Part: the three-legged half of a 75 VA transformer's core. It carries the flux up through the coil and back down on both sides.

The datum is the centre of its underside, z up.
- The coil drops on from above. Its bore is 29.0 × 33.9 mm, and outside it is 56.6 mm wide and 42.6 mm high where it passes through the core.
- A flat closing yoke, 85.8 mm wide, 14.3 mm high and 33.5 mm deep, lies across the leg ends. Its lower side corners are bevelled 1.2 mm in over 4 mm.
- A steel foot, 83.4 mm wide at the core, is joined on below.

Each turn works at 0.279 V, 50 Hz. Keep the flux density under 1.5 T. The core must not hum loose, and no joint may form a shorted turn. Sheet is most of the unit's mass, so waste matters. We build 50,000 a year.

The bore sets the centre leg: 28.6 × 33.5 mm leaves 0.2 mm of play all round. At 95% fill that is 910 mm² of iron, so the flux density is 0.279 / (4.44 × 50 × 910×10⁻⁶) = 1.38 T.

Half the flux returns on each side, so the outer legs and the lower yoke are half as wide, 14.3 mm. The windows are 14.3 × 42.9 mm, which clears the coil by 0.3 mm at the side and in height. Two Es punched face to face then free strips of 14.3 × 85.8 mm, exactly the closing yoke, and the windows leave almost no scrap.

I use 0.5 mm M400-50A sheet, stamped, stacked and welded across the sheets' outer edges. Welds on the outer faces only don't close a loop round the flux. All four outer corners are bevelled 1.2 × 4 mm, so the beads to foot and yoke lie inside the outline. There are two 5.5 mm holes in the lower yoke.

The model, in build123d:

```python
"""E stack."""

from build123d import *

TONGUE = 28.6
STACK = 33.5
LEG = TONGUE / 2
CORE_W, WINDOW_H, E_H = 6 * LEG, 3 * LEG, 4 * LEG
CORE_HOLE, HOLE_PITCH = 5.5, CORE_W - LEG
RELIEF_W, RELIEF_H = 1.2, 4  # the weld beads lie in these corners and are not drawn


def mirrored(half):
    """A whole outline from its right half."""
    return half + [(-x, y) for x, y in reversed(half)]


x = CORE_W / 2
with BuildPart() as stack:
    with BuildSketch(Plane.XZ):
        Polygon(*mirrored([(x - RELIEF_W, 0), (x, RELIEF_H), (x, E_H - RELIEF_H), (x - RELIEF_W, E_H)]), align=None)
        with Locations((0, LEG + WINDOW_H / 2)), GridLocations(TONGUE + LEG, 0, 2, 1):
            Rectangle(LEG, WINDOW_H, mode=Mode.SUBTRACT)
        with Locations((0, LEG / 2)), GridLocations(HOLE_PITCH, 0, 2, 1):
            Circle(CORE_HOLE / 2, mode=Mode.SUBTRACT)
    extrude(amount=STACK / 2, both=True)

result = stack.part
```
